A fixed flat bar ends inside an animal's body that rocks around it. This piece sits on the bar's head and gives two steering links their fixed ends. 400 a year.

Datum: the axis of an M1.6 bolt through the bar, and the bar's mid-plane. y runs along the bolt, z square to the bar's slanted end face.
- Bar: 2 mm thick; end face at z = 3.5, from x = 0.3 to 4.3
- Two link balls, centres at x = −1, y = ±7, z = 8.5; each is 4 mm long along z and held by an M1.6 × 7 screw
- The same bolt carries another ball, which must seat at y = +2.6
- The side y < −1 is taken by another link
- Load: about 26 N on one ball if the animal is held at mid stroke, as pull or push along its link: 24 N along x, 11 N along y, 2 N along z; a pull is toward −x
- Must not turn on the bolt; removable

One bolt alone would let the piece turn, so I use the slanted face as the second hold. The yoke's flat underside lies on it at z = 3.5, and a single boss reaches down beside the bar to the bolt.

The face stops the yoke one way only, because all of it lies on the +x side of the bolt. A link that pulls toward −x would lift the yoke off it: 24 N × 8.5 mm is 204 N·mm, and the bolt's friction, at some 300 N of clamp, holds only about 120 N·mm. So a 1 × 3 mm dowel pin along y, through the boss and into the bar at x = 1, z = 2.2, stops it that way. The pin carries 85 N, about 108 MPa in shear. I drill both holes together with the yoke held down on the face, then ease the bar's to a slip fit, so each yoke stays with its bar. I ask the bar's designer for that hole: 1.03 mm, right through the bar, drilled together with the yoke's. The pin is pressed into the boss, flush at y = 2.6, so it stays clear of the link at y < −1 and the yoke still draws off sideways.

The boss is 1.6 mm thick. It fills the space from the bar's side at y = 1 to the other ball's seat at y = 2.6, and so serves as its spacer too.

The cross arm is 3 mm thick, which puts the ball seats at z = 6.5 and the centres at 8.5. Its M1.6 threads use the 3 mm of screw that passes the ball. The arm is 3.6 mm wide. The link loads the ball 4.4 mm out from the boss and 3.5 mm above the arm's middle. Bending is 106 N·mm over 6.5 mm³ from the pull along x, and 47 N·mm over 5.4 mm³ from the rest, about 25 MPa together. The twist of 84 N·mm adds 12 MPa of shear, which makes about 33 MPa in all. Even soft C360 yields only above 120 MPa, so the arm holds.

I mill it from a brass C360 block, boss first, and drill the bolt hole in a jig.

The part in CadQuery (millimetres):

```python
"""Yoke. About its bolt; the slanted head of the rear bar keeps it from turning one way, a pin into the bar the other. It carries the fixed ends of the shoulder links."""

import cadquery as cq

LEFT, RIGHT = -1, 1  # the turtle's sides, as the sign of y
SIDES = (LEFT, RIGHT)
M16 = 1.6
M16_HOLE = 1.7
BAR_T = 2
YOKE_SEAT = 3.5
YOKE_T = 3
YOKE_ARM, YOKE_END, YOKE_BOSS = (-1, 7, 3.6), 4.3, (4.4, 1.6)  # arm: x and y of the balls, width
YOKE_PIN, YOKE_PIN_AT = 1, (1, 2.2)  # the dowel pin's diameter; its x and z


def yoke_plate():
    (x, y, width), half = YOKE_ARM, BAR_T / 2 + YOKE_BOSS[1]
    middle = cq.Workplane("XY", origin=(x, 0, YOKE_SEAT)).box(
        YOKE_END - x, 2 * half, YOKE_T, centered=(False, True, False)
    )
    return (
        cq.Workplane("XY", origin=(x, 0, YOKE_SEAT))
        .slot2D(2 * y + width, width, 90)
        .extrude(YOKE_T)
        .union(middle)
        .edges("|Z")
        .filter(lambda e: abs(abs(e.Center().y) - half) < 0.01)
        .fillet(1.6)
    )


boss = cq.Workplane("XY", origin=(0, BAR_T / 2, YOKE_SEAT)).box(
    *YOKE_BOSS, -(-YOKE_SEAT - YOKE_BOSS[0] / 2), centered=(True, False, False)
).translate((0, 0, -YOKE_SEAT - YOKE_BOSS[0] / 2))

yoke = (
    yoke_plate()
    .faces(">Z")
    .workplane(origin=(0, 0, 0))
    .pushPoints([(YOKE_ARM[0], side * YOKE_ARM[1]) for side in SIDES])
    .hole(M16)
    .union(boss)
    .cut(cq.Workplane("XZ").circle(M16_HOLE / 2).extrude(5, both=True))
    # the pin's seat in the boss, drilled together with the bar's hole
    .cut(cq.Workplane("XZ").moveTo(*YOKE_PIN_AT).circle(YOKE_PIN / 2).extrude(5, both=True))
)

result = yoke
```
